A feed gearbox is closed on its handwheel side by this part, which also holds the output shaft's outer bearing. Measure from the case's outer face, outward positive.

- Case: chamber bore 84; the face is 108 mm high about the shaft; six M5 threads, 11 deep, on a 96 mm circle at 0, 60, 120 degrees and so on.
- Two M6 studs on the same circle at 30 and 150 degrees hold the gearbox on its machine; their nuts bear on this part.
- Bearing 25 x 47 x 12, from -4 to 8, with a 0.5 mm shim outside it.
- Lip seal 25 x 40 x 7 on the shaft, beyond the shim.
- The handwheel's hub begins at 20.
- The wheel's tooth force is 320 N, and a clutch spring can push the shaft outward with 525 N; a hand pushes on the handwheel too.
- Fluid grease inside, chips and damp outside; flange sealant closes the joint between case and cover. 40 a year.

Bearing and seal must be concentric with the case, so the part is a turned one: spigot, bearing seat and seal seat are cut in a single chucking. The loads are a few hundred newtons, and aluminium 6061-T6, anodised, is enough.

An 8 mm spigot, 0.02 under the chamber's 84, centres it. The 47 mm seat runs 16.5 mm deep from the spigot's end, to 8.5 outside the case face. That holds the bearing and its shim against a shoulder. From there a 40 mm bore takes the seal.

The flange is 107 across, just inside the 108 mm face, and 8 thick. It is drilled on the mill for the six screws and the two studs, which fall midway between screws. Only the middle needs more length for the seal, so a 60 mm boss rises to 18 and stays 2 mm off the handwheel.

The model, in build123d:

```python
"""Gearbox cover."""

import math
from typing import NamedTuple
from build123d import *

PZ = (0, 0, 1)
BOTH = (-1, 1)
LEAD_IN = 0.5
SHIM = 0.5  # chosen from 0.1 to 1 at assembly
METRIC = {4: (0.7, 3.3, 4.5, 8), 5: (0.8, 4.2, 5.5, 9), 6: (1, 5, 6.6, 11), 8: (1.25, 6.8, 9, 14),
          10: (1.5, 8.5, 11, 18), 12: (1.75, 10.2, 13.5, 20), 16: (2, 14, 17.5, 28)}


class Size(NamedTuple):
    """A hole of d by depth; its first part, the thread, reamed seat or counterbore, is wide by wide_depth."""
    kind: str
    d: float
    depth: float
    through: bool = False
    wide: float = 0
    wide_depth: float = 0
    lead_in: float = 0
    fine: float = 0  # the pitch of a fine thread


class Holes(NamedTuple):
    """Holes of one size in a face that looks along out."""
    name: str
    size: Size
    out: tuple
    points: list


def clearance(m, depth, sunk=0):
    return Size("drilled", METRIC[m][2], depth, True, METRIC[m][3] if sunk else 0, sunk)


def polar(radius, angle):
    return radius * math.cos(math.radians(angle)), radius * math.sin(math.radians(angle))


def circle_of(count, radius, z, start=0):
    return [(*polar(radius, start + 360 * k / count), z) for k in range(count)]


def stepped(*steps, start=0, chamfer=LEAD_IN, inside=False):
    """A turned contour as (radius, z), from steps (diameter, z at which it ends); standing edges are chamfered."""
    way = -1 if inside else 1
    points = [(steps[0][0] / 2 - way * chamfer, start), (steps[0][0] / 2, start + chamfer)]
    for (d, z), (following, _) in zip(steps, steps[1:]):
        size = min(chamfer, abs(following - d) / 2)
        if (following - d) * way > 0:
            points += [(d / 2, z), (following / 2 - way * size, z), (following / 2, z + size)]
        else:
            points += [(d / 2, z - size), (d / 2 - way * size, z), (following / 2, z)]
    d, z = steps[-1]
    points += [(d / 2, z - chamfer), (d / 2 - way * chamfer, z)]
    return [p for p, before in zip(points, [None] + points) if not before or math.dist(p, before) > 1e-6]


PLATE_T, CASE_L = 20, 150
CASE_END = PLATE_T + CASE_L
LID_CIRCLE = 96
CASE_STUDS = [(-89, s * 42) for s in BOTH] + [polar(LID_CIRCLE / 2, s * 60) for s in BOTH]  # their nuts are on the handwheel's side, the last two on the cover
SHAFT_BEARING = (25, 47, 12)
SHAFT_SEAL = (25, 40, 7)
CAVITY_D = 84
OUTER_BEARING_U = 166
LID_D, LID_T, LID_SPIGOT, LID_BOSS, LID_L = 107, 8, 8, 60, 18
LID_OUTSIDE = stepped((CAVITY_D - 0.02, 0), (LID_D, LID_T), (LID_BOSS, LID_L), start=-LID_SPIGOT)
LID_INSIDE = stepped((SHAFT_BEARING[1], OUTER_BEARING_U + SHAFT_BEARING[2] + SHIM - CASE_END), (SHAFT_SEAL[1], LID_L), start=-LID_SPIGOT, inside=True)
LID_SCREWS = Holes("case screws", clearance(5, LID_T), PZ, circle_of(6, LID_CIRCLE / 2, LID_T))
LID_STUDS = Holes("studs", clearance(6, LID_T), PZ, [(-z, y, LID_T) for y, z in CASE_STUDS[2:]])


def outline(points, plane=Plane.XY):
    with BuildSketch(plane) as sketch:
        with BuildLine():
            Polyline(*points, close=True)
        make_face()
    return sketch.sketch


def section(outside, inside=None):
    """Half section of a turned piece, from its contours (radius, z)."""
    return outline(outside + (inside or [(0, outside[0][1]), (0, outside[-1][1])])[::-1], Plane.XZ)


def drill(*patterns):
    """Cuts patterns of holes out of the part that is being built."""
    for holes in patterns:
        size = holes.size
        with Locations(*[Plane(p, z_dir=holes.out) for p in holes.points]):
            if size.wide and size.wide_depth < size.depth:
                CounterBoreHole(size.d / 2, size.wide / 2, size.wide_depth, size.depth)
            else:
                Hole(max(size.d, size.wide) / 2, size.depth)
            if size.lead_in:
                mouth = max(size.d, size.wide) / 2 + size.lead_in
                Cone(mouth - size.lead_in - 0.2, mouth, size.lead_in + 0.2, align=(Align.CENTER, Align.CENTER, Align.MAX), mode=Mode.SUBTRACT)


def ring(outside, inside=None, *patterns):
    """A turned piece with its holes."""
    with BuildPart() as piece:
        revolve(section(outside, inside), Axis.Z)
        drill(*patterns)
    return piece.part


result = ring(LID_OUTSIDE, LID_INSIDE, LID_SCREWS, LID_STUDS)
```
